- Holds the outer ends of a mower track's roller and idler axles, 110 mm outside the chassis wall.
- Positions are x/z: x ahead of the sprocket axis, z above ground.
- M6 roller axles at 84, 137, 190 and 243/41; up to 340 N upward on one.
- Two M8 spacer posts from the chassis, at 198/88 and 198/144.
- M8 idler axle, adjustable from 323 to 343/116. It pulls rearward with 1 kN through a tension lug, welded on the outside at 282/116, in a line 10 mm off the plate's face.
- A cover is screwed on with M5 at 47 and 301/83 and at 47 and 301/153.
- Room: inside the track's loop. The lower run's ribs reach up to z 22, the upper run's down to z 210.
- Mud and wet grass. One on each side of the machine, 8,000 a year.

Everything bolts to this piece flat, so it stays a flat 5 mm S235 plate, laser-cut, with its threads tapped after the lug is welded on. The outline has no hand: the same blank serves both sides, with the lug on whichever face is outside.

Strength doesn't set the thickness. The idler's 1 kN acts 12.5 mm off the plate's middle and bends a 96 × 5 mm section: 1,000 × 12.5/400 is about 31 MPa. The cover's M5 threads do need it: 5 mm gives them six turns.

The main band runs from z 70 to 166. Each roller axle hangs in its own lobe, which ends at z 30. That leaves 11 mm of steel below the hole's centre and 8 mm to the track's ribs. The idler gets a 9 mm slot with 20 mm of travel. The posts stand behind it, so its pull runs straight back to them through the plate. There is also a 100 × 44 mm opening at 120/120.

The part in build123d (millimetres):

```python
"""Track plate, drawn lying flat: X runs ahead from the sprocket axis, Y is the height z above ground, and Z is the thickness."""

from functools import cache
from build123d import *

SIDES = (-1, 1)  # either way from a middle
CLEAR = {3: 3.4, 4: 4.5, 5: 5.5, 6: 6.6, 8: 9}  # clearance holes
AXLE_Z, WHEELBASE = 116, 330
WHEEL_R = 100
ROLLER_R = 25
ROLLER_XS = [84 + 53 * k for k in range(4)]  # the axles stay 4.6 clear of the sprocket and leave the idler its travel
ROLLER_Z = AXLE_Z - WHEEL_R + ROLLER_R
TRACK_PLATE_T = 5
POSTS = [(198, AXLE_Z + b * 28) for b in SIDES]
COVER_AT = (174, 118)
COVER_SCREWS = [(COVER_AT[0] + a * 127, COVER_AT[1] + b * 35) for a in SIDES for b in SIDES]
TENSION_TRAVEL = (-7, 13)


def outline(points):
    """A face in XY through (x, y) or (x, y, corner radius)."""
    face = Face(Wire.make_polygon([p[:2] for p in points]))
    for x, y, radius in (p for p in points if len(p) > 2):
        face = face.fillet_2d(radius, [face.vertices().sort_by_distance((x, y, 0))[0]])
    return face if face.normal_at().Z > 0 else Face(face.wrapped.Complemented())


def axle_holes():
    """What the chassis side and the track plate have alike."""
    with Locations(*((x, ROLLER_Z) for x in ROLLER_XS)):
        Circle(CLEAR[6] / 2, mode=Mode.SUBTRACT)
    with Locations(*POSTS):
        Circle(CLEAR[8] / 2, mode=Mode.SUBTRACT)
    back, ahead = TENSION_TRAVEL
    with Locations((WHEELBASE + (back + ahead) / 2, AXLE_Z)):
        SlotCenterToCenter(ahead - back, CLEAR[8], mode=Mode.SUBTRACT)


@cache
def make_track_plate():
    lobes = [p for x in ROLLER_XS for p in ((x - 17, 70, 5), (x - 11, ROLLER_Z - 11, 9), (x + 11, ROLLER_Z - 11, 9), (x + 17, 70, 5))]
    with BuildPart() as plate:
        with BuildSketch():
            add(outline([(34, 70, 8), *lobes, (362, 70, 30), (362, 166, 30), (34, 166, 8)]))
            axle_holes()
            with Locations(*COVER_SCREWS):
                Circle(2.5, mode=Mode.SUBTRACT)
            with Locations((120, AXLE_Z + 4)):
                SlotOverall(100, 44, mode=Mode.SUBTRACT)
        extrude(amount=TRACK_PLATE_T)
    return plate.part


result = make_track_plate()
```
